Two upright posts at the nose of a driverless stacker hold its steel skirt, a scanner shelf and the edge of the plastic housing. Heights are from the floor, depths from the skirt's inner face.
- It stands on the chassis floor plate, whose top is at 45 mm.
- The skirt is held to it by two M10 bolts, at 104 and 238 mm.
- The scanner shelf lies at 205 mm and takes one M8 screw from above, 52 mm deep. Shelf and scanner weigh about 2 kg.
- The housing's lower edge, 2 to 6 mm deep, settles on it at 255 mm.
- The skirt is the truck's bumper, so the post takes knocks from the front.
- Screws must go in from outside or above, since nobody can reach behind.
- 240 a year.

The post has to back up a bumper and offer threads that need no nut behind them. I cut it from 20 mm S355 plate and stand it edge-on to the skirt, so a knock meets its full depth. An M10 thread in the edge then has 5 mm of steel on each side.

The foot is 70 deep, which gives a long weld on the floor plate and reaches past the shelf screw at 52. At 205 the profile steps back to 30. That step is the shelf's seat, with an M8 thread 18 deep, open to a key from above. The remaining nose carries the upper skirt bolt, in a thread right through it, and ends at 254.8, just under the housing's edge.

The lower M10 thread is blind, 20 deep. Laser cutting gives the whole outline at once, and only the three threads remain to be made.

The part in FreeCAD (millimetres):

```python
"""Nose post. Stands edge-on behind the skirt: x runs in from the skirt, y up."""

import math
import FreeCAD as App
import Part
from FreeCAD import Vector

HOUSING_LOW = 255
SKIRT_BOLT_Z = (104, 238)
FLOOR_TOP = 45
POST_T, POST_D, POST_NOSE, POST_STEP, POST_TAP = 20, 70, 30, 205, 52
X = Vector(1, 0, 0)
Y = Vector(0, 1, 0)
PITCH = {3: 0.5, 4: 0.7, 5: 0.8, 6: 1, 8: 1.25, 10: 1.5, 12: 1.75, 16: 2, 20: 2.5}


def tan(angle):
    return math.tan(math.radians(angle))


def drill(shape, d, depth, at, way, point=False):
    """A hole that enters at this place and runs along way; a blind one ends in the drill's point."""
    shape = shape.cut(Part.makeCylinder(d / 2, depth, at, way))
    if point:
        shape = shape.cut(Part.makeCone(d / 2, 0, d / 2 / tan(59), at + way * depth, way))
    return shape


def tap(shape, d, depth, at, way):
    """A blind thread, with the core hole three pitches deeper."""
    shape = drill(shape, d, depth, at, way)
    return drill(shape, round(d - PITCH[d], 1), depth + 3 * PITCH[d], at, way, point=True)


top = HOUSING_LOW - 0.2  # the housing's lower edge settles on it
side = [(0, FLOOR_TOP), (POST_D, FLOOR_TOP), (POST_D, POST_STEP), (POST_NOSE, POST_STEP), (POST_NOSE, top), (0, top)]
outline = Part.makePolygon([Vector(x, y, -POST_T / 2) for x, y in side + side[:1]])
post = Part.Face(outline).extrude(Vector(0, 0, POST_T))
post = tap(post, 10, 20, Vector(0, SKIRT_BOLT_Z[0], 0), X)
post = drill(post, 10, POST_NOSE, Vector(0, SKIRT_BOLT_Z[1], 0), X)
post = tap(post, 8, 18, Vector(POST_TAP, POST_STEP, 0), -Y)

result = post.removeSplitter()
Part.show(result)
```
